Air at 20 Pa must not pass over the top of a sliding door leaf. The leaf is 975 mm wide, and its back slides sideways, 9.5 mm in front of a flat, painted steel plate; it travels 900 mm, some 40 times a day, at 15 to 45 °C, and a weak spring has to pull it shut, so the seal may add very little drag. The leaf's top edge is 2,052 mm above the floor and the plate reaches down to 2,019 mm, but rubber strips 2 mm thick already cover part of it up to 2,036 mm. 2,000 seals a year are needed.

Low drag calls for a lip that bends, not a block that is squeezed. I extrude it in EPDM, which stands the warmth, and cut it to the leaf's width of 975.

A base 10 high and 2 thick sticks to the plate by its own tape, from 2,040 to 2,050, above the strips. From its lower edge a lip 1 thick slopes down and forward, 25° from the vertical, to a 3 mm bead. The slope makes the lip nearly 19 long across a gap of only 9.5, so it bends softly.

Drawn free, the bead reaches 0.9 past the back of the leaf, which pushes it back by that much. It touches about 28 below the leaf's top edge, on the flat of the top rail. The round bead gives the sliding leaf a narrow line of contact and no sharp edge to catch.

The part in CadQuery (millimetres):

```python
"""Head seal."""

from math import radians, sin, tan
import cadquery as cq

T = 1.5  # panels
PLATE_T = 2
PLATE_Y = T - PLATE_T
LEAF_W = 975
LEAF_GAP = 10
SEAL_BASE = 10
SEAL_T = 2
SEAL_LIP = 1
SEAL_BEAD = 3
SEAL_SLOPE = 25
SEAL_PRESS = 0.3 * SEAL_BEAD  # the head seal's lip is drawn free; the leaf bends it back so far


def head_seal(length):
    """The base sticks to the track plate at x = 0; the long lip slopes down to the top rail.

    y points up from the base's lower edge, 2,040 above the floor; the leaf lies toward -x, and the length runs along z.
    """
    reach = PLATE_Y + LEAF_GAP + SEAL_PRESS - SEAL_BEAD / 2 - SEAL_T + SEAL_LIP
    lip_length = reach / sin(radians(SEAL_SLOPE))
    tip = (SEAL_LIP - SEAL_T - reach, SEAL_LIP - reach / tan(radians(SEAL_SLOPE)), 0)

    base = (
        cq.Workplane("XY")
        .center(-SEAL_T / 2, SEAL_BASE / 2)
        .rect(SEAL_T, SEAL_BASE)
        .extrude(length / 2, both=True)
    )
    lip = (
        cq.Workplane("XY", origin=tip)
        .transformed(rotate=(0, 0, 90 - SEAL_SLOPE))
        .moveTo(lip_length / 2, 0)
        .rect(lip_length, SEAL_LIP)
        .extrude(length / 2, both=True)
        .moveTo(0, 0)
        .circle(SEAL_BEAD / 2)
        .extrude(length / 2, both=True)
    )
    return base.union(lip)


length = LEAF_W

result = head_seal(length)
```
